We need a small spring that clicks a drone's folding arm into place. There are four hinges on each aircraft, so 240,000 a year, all the same piece.

Take the midpoint between two fixed pegs as datum. The pegs are 2 mm across, 4.4 mm long, 21 mm apart, and hang downward. The arm's round eye, about 6.5 mm in radius, turns beside them, on a parallel axis at the two front hinges; at the two rear ones the axis leans 5.5° from the pegs, nearly along their line. The eye's surface is 2.3 mm from the line between the pegs. Its notch is 0.6 mm deep with a 1.3 mm radius. The spring should still press when it sits in the notch, and let the arm go at about 0.14 N m, part of which is friction elsewhere.

At assembly the eye arrives from below, after the spring is on its pegs. The frame lies on its back for this; the belly, screwed on afterwards, closes under the pegs and keeps the spring on them. Use is by hand, outdoors, from 0 to 40 °C.

Acetal springs back well and slides on plastic without grease, and at this number a one-shot moulding beats a formed steel spring with a separate nose.

The piece is a leaf with an eye at each end, bored 2.1 mm to drop over the pegs. In the middle stands a nose of 1.3 mm radius that matches the notch. It reaches 3.2 mm from the peg line, 0.3 mm more than the notch's floor, so it stays pressed when home. Play on the pegs takes up 0.05 mm, so the leaf is bent 0.25 mm at home and 0.85 mm to leave the notch. In the leaning rear eyes the notch runs about 0.4 mm askew over the nose's height; there the nose rests on the notch's edges, about 0.2 mm short of the floor, and presses harder.

The leaf is 1.6 mm thick beside the nose, where the bending moment peaks, and tapers to 0.9 mm toward the pegs. That spreads the bending along its length. It is 4.6 mm high. The nose's lower edge is cut back on a slant, so the eye pushes it aside when the arm is fitted from below.

The part in CadQuery (millimetres):

```python
"""Detent."""

import cadquery as cq

DRAFT = 0.5
SEAM = 0.1
SIDES = (1, -1)  # the leaf's two ends
DETENT_SPAN, DETENT_H, DETENT_T, DETENT_GAP, PEG_D = 21, 4.6, (1.6, 0.9), 2.3, 2  # the leaf is thickest at its nose
DETENT_NOSE, NOTCH, DETENT_PRELOAD = 1.3, 0.6, 0.3  # with friction elsewhere in the hinge it holds about 0.14 N m


def both(half):
    """A plan that is the same on both sides."""
    return [*half, *[(-x, y) for x, y in reversed(half)]]


def detent_lead_in():
    """The eye comes from below and pushes the nose aside."""
    tip = DETENT_GAP + NOTCH + DETENT_PRELOAD
    return (
        cq.Workplane("XZ")
        .polyline([(tip - 0.8, -0.1), (tip + 0.1, -0.1), (tip + 0.1, 1.4)])
        .close()
        .extrude(2, both=True)
    )


def make_detent():
    """A leaf on two pegs, whose nose drops into the notches of the arm's eye."""
    ends = [(0, s * DETENT_SPAN / 2) for s in SIDES]
    tip, half, (thick, thin) = DETENT_GAP + NOTCH + DETENT_PRELOAD, DETENT_NOSE, DETENT_T
    r = half - 0.05
    eye = DETENT_SPAN / 2 - 1.5
    leaf = (
        cq.Workplane("XY")
        .polyline(both([(thin / 2, -eye), (thick / 2, -half - 0.2), (thick / 2, half + 0.2), (thin / 2, eye)]))
        .close()
        .extrude(DETENT_H, taper=DRAFT)
    )
    nose = (
        cq.Workplane("XY")
        .moveTo(-0.3, -half)
        .lineTo(tip - r, -half)
        .tangentArcPoint((tip, r - half), relative=False)
        .lineTo(tip, half - r)
        .tangentArcPoint((tip - r, half), relative=False)
        .lineTo(-0.3, half)
        .close()
        .extrude(DETENT_H, taper=DRAFT)
    )
    posts = cq.Workplane("XY").pushPoints(ends).circle((PEG_D + 1.8) / 2).extrude(DETENT_H, taper=DRAFT)
    pins = cq.Workplane("XY").pushPoints(ends).circle((PEG_D + SEAM) / 2).extrude(DETENT_H)
    return leaf.union(nose).union(posts).cut(detent_lead_in()).cut(pins)


result = make_detent()
```
